In a small camera drone, a servo with a peak torque of 30 mN·m tilts the camera pod by 90° through two equal parallel cranks, 5.3 mm long, and needs a rod between them. The two axes are 19.1 mm apart; from the common outer face of the cranks, each has a 1.1 mm through hole, 1.4 mm long in the servo's and 1.1 mm in the pod's, with free space behind, and a fixed wall stands 1.9 mm outside that face. The pod's axis carries a collar 6.5 mm across on that side, which the rod's centre line passes at 4.1 mm when the camera is level, and the cranks come within 40° of the rod's line; the rod is hooked in before the pod and servo are lowered into place, and 100,000 are needed a year.

One piece of wire can be both rod and pins, so I bend a staple with its legs 19.1 mm apart, the same as the axes. That keeps the cranks parallel, and the camera turns as far as the servo.

The wire is 1 mm, which fits the 1.1 mm holes and passes the collar with 0.3 mm to spare. At the worst crank angle, 30 mN·m on a lever of 3.4 mm pulls with 8.9 N. The rod lies 1.8 mm from the middle of the servo's crank, so the bend sees 16 N·mm, or about 163 MPa. Annealed 304 stainless carries that, bends easily and does not rust.

The bends have a 1.1 mm radius, so each leg is straight from the crank's face inward. The legs are 3.2 mm long and reach about 2.1 mm past that face. The rod has only about 0.3 mm to move before it meets the fixed wall, so it cannot unhook and needs no clips.

The model, in build123d:

```python
"""Tilt link. A wire staple, its legs toward -y."""

from build123d import *

CAMERA_AT = (54, 0, 15)
SERVO_AT = (35.5, 0, 19.8)
LINK_D = 1
LINK_LEG = 3.2
LINK_RUN = Vector(SERVO_AT) - Vector(CAMERA_AT)
LINK_L, LINK_BEND = LINK_RUN.length, 1.1

with BuildPart() as link:
    with BuildLine() as path:
        FilletPolyline((0, -LINK_LEG), (0, 0), (LINK_L, 0), (LINK_L, -LINK_LEG), radius=LINK_BEND)
    with BuildSketch(Plane.XZ.offset(LINK_LEG)):
        Circle(LINK_D / 2)
    sweep(path=path.line)

result = link.part
```
